Rear shell of a drone's camera head, which tilts in a fork; 3,000 a year. Origin: tilt axis at mid-width. x points left, y aft, z up.

- Fork: inner faces at x ±25; crossbar face at y 24.7, 12.4 mm high, with a 17 mm disc in its middle. The head tilts from 35° up to 110° down.
- Tilt motor on the fork at x −25: rotor 20.4 mm across, ending at x −14. Two M1.6 screws at y ±8, z −2 fix it, driven from the left.
- Left pivot: bearing 9 mm across, 4 mm wide, outer face at x 24.2.
- A front cover with the sensors closes the shell at y −12.1, 41 × 38 mm, from z −19.2 to 18.8. Its tabs take M1.6 countersunk screws with small heads, 2.6 mm across: from above at x ±14.6, y −4.7; from below at x −8, y −5.9.
- Sensors reach back to y 11.5. A 22 × 22 × 2.4 mm module sits behind them.
- Two crossbar screws, at z ±5.5, are driven from the front through the shell.
- The whole head weighs about 80 g.

The shell must be light, stiff between two pivots and accurate on one axis. I die-cast it in aluminium A380 with 1.3 mm side walls, then bore the pivot seats on a mill, because a cast surface would not hold a bearing true.

It is a box open to the front, 30 mm deep, with 1° of draft. The rear edge is rounded at 4.2 mm. A square corner would swing at about 25.9 mm and hit the crossbar at 24.7 mm; the rounded one passes at 24.1 mm.

Round hubs reach out to x ±24.5, leaving 0.5 mm to the fork. The right one is bored 20.5 mm for the motor, down to an inner wall at x −14 that takes its two screws. That wall is 1.4 mm thick under their heads. The left hub is bored 8.99 mm for a press fit on the bearing. Two 3.8 mm holes beside it let the driver reach across to the motor's screws, and two more in the rear wall reach the crossbar. Countersinks keep the cover's three screws flush.

The hubs widen toward their roots, to a radius of 12.25 mm, and I cut them flush with the joint face at y −12.1. Left round, they would stand up to 0.15 mm proud of it, under the cover's rim on both sides, and the front cover would not close.

CAD program (CadQuery, mm):

```python
"""Head housing. The tilt axis lies at y = -25.5 here, so every y is 25.5 less than in the brief."""

import math
import cadquery as cq

DRAFT = 1.0
PITCH_Y = -25.5
HUB_R = 12
FORK_INNER = 25
HEAD_HALF, HEAD_Z, HEAD_Y, HEAD_SPLIT, HEAD_WALL, HEAD_R = 20.5, (-19.2, 18.8), (-41.4, -7.6), -37.6, 1.3, 5
HEAD_SCREWS = [(14.6, -30.2, 1), (-14.6, -30.2, 1), (-8, -31.4, -1)]  # x, y, from above or below
G_MOTOR_D = 20.4
G_MOTOR_H = 11
G_CUP_SCREW = 5.5
PITCH_SCREWS, PITCH_WALL = [(8, -2), (-8, -2)], 1.6  # y and z from the pitch axis; not opposite, so the cup fits one way only


def tan(degrees):
    return math.tan(math.radians(degrees))


def peg(at, way, d, length, draft=0):
    """A round boss or hole, d across at its start and narrower by its draft further on."""
    at, way = cq.Vector(*at), cq.Vector(*way)
    if draft:
        return cq.Solid.makeCone(d / 2, d / 2 - length * tan(draft), length, at, way)
    return cq.Solid.makeCylinder(d / 2, length, at, way)


def pad(plane, w, h, r, length, draft):
    """A rounded rectangle that rises from the plane with draft; a negative length sinks it."""
    wires = []
    for z in (0, length):
        less = abs(z) * tan(draft)
        wire = cq.Workplane("XY").rect(w - 2 * less, h - 2 * less).val()
        if r:
            wire = wire.fillet2D(r - less, wire.Vertices())
        wires.append(wire.moved(cq.Location(plane) * cq.Location(cq.Vector(0, 0, z))))
    return cq.Workplane(obj=cq.Solid.makeLoft(wires, True))


MICRO_HEAD = 2.6

HEAD_MIDDLE, HEAD_H = sum(HEAD_Z) / 2, HEAD_Z[1] - HEAD_Z[0]
HEAD_BOSS = FORK_INNER - 0.5
HEAD_PARTING = cq.Plane((0, HEAD_SPLIT, HEAD_MIDDLE), (1, 0, 0), (0, -1, 0))
IDLER_BEARING_X, PITCH_SEAT = HEAD_BOSS - 4.3, G_MOTOR_H - FORK_INNER
HEAD_BORES = [(-1, G_MOTOR_D + 0.1, HEAD_BOSS + PITCH_SEAT), (-1, G_MOTOR_D + 0.6, 2.3), (1, 8.99, HEAD_BOSS - IDLER_BEARING_X)]
PITCH_HOLES = [(PITCH_Y + y, z) for y, z in PITCH_SCREWS]
HEAD_DRIVER_HOLE, HUB_FLARE = 3.8, 1.2


def head_casting():
    depth = HEAD_Y[1] - HEAD_SPLIT
    hub_face = (HEAD_BOSS, PITCH_Y, 0)
    outside = pad(HEAD_PARTING, 2 * HEAD_HALF, HEAD_H, HEAD_R, -depth, DRAFT).faces(">Y").edges().fillet(4.2)

    # hubs and flares end flush with the joint face, so that the front cover closes
    hub = (
        cq.Workplane(obj=peg(hub_face, (-1, 0, 0), 2 * HUB_R - 0.2, 5, -4))
        .union(peg((HEAD_HALF + HUB_FLARE, PITCH_Y, 0), (-1, 0, 0), 2 * HUB_R, HUB_FLARE + 0.8, -40))
        .cut(cq.Workplane(HEAD_PARTING).rect(60, 60).extrude(5))
    )
    room = (
        pad(HEAD_PARTING, 2 * (HEAD_HALF - HEAD_WALL), HEAD_H - 2 * HEAD_WALL, HEAD_R - HEAD_WALL, HEAD_WALL + 0.3 - depth, DRAFT)
        .faces(">Y").edges().fillet(2.8)
    )
    head = outside.union(hub).union(hub.mirror("YZ")).cut(room)

    # the wall that the pitch motor is screwed to, the cores for it and the idler bearing, and the driver's way to the fork's screws
    wall_foot = cq.Plane((PITCH_SEAT + PITCH_WALL / 2 - 0.2, HEAD_SPLIT + 1.5, -8), (-1, 0, 0), (0, 1, 0))
    head = head.union(pad(wall_foot, PITCH_WALL, 20, 0, depth - 2.8, -0.6).intersect(outside))
    head = head.cut(peg(hub_face, (-1, 0, 0), 8.4, 7, 2))
    head = head.cut(peg((-HEAD_BOSS, PITCH_Y, 0), (1, 0, 0), G_MOTOR_D - 0.4, 7, 2))
    for z in (G_CUP_SCREW, -G_CUP_SCREW):
        head = head.cut(peg((0, HEAD_Y[1], z), (0, -1, 0), HEAD_DRIVER_HOLE, 2, 2))

    groove = cq.Workplane(obj=peg(hub_face, (-1, 0, 0), 2 * HUB_R - 3, 3.4, 3)).cut(peg(hub_face, (-1, 0, 0), 12.4, 3.4, -3))
    return head.cut(groove)


head = head_casting()

for side, d, depth in HEAD_BORES:
    head = head.cut(peg((side * HEAD_BOSS, PITCH_Y, 0), (-side, 0, 0), d, depth))

for x, y, side in HEAD_SCREWS:
    # where a screw's head lies on the housing
    z = HEAD_Z[side > 0] - side * (y - HEAD_SPLIT) * tan(DRAFT)
    head = head.cut(peg((x, y, z), (0, 0, -side), 1.8, 2))
    head = head.cut(peg((x, y, z + side * 0.2), (0, 0, -side), MICRO_HEAD + 0.5, 0.65, 45))

for y, z in PITCH_HOLES:  # the cup's screws are driven through the idler's hub; their heads lie on spot faces
    head = head.cut(peg((HEAD_BOSS, y, z), (-1, 0, 0), HEAD_DRIVER_HOLE, HEAD_BOSS - PITCH_SEAT - PITCH_WALL + 0.2))
    head = head.cut(peg((0, y, z), (-1, 0, 0), 1.8, -PITCH_SEAT))

result = head
```
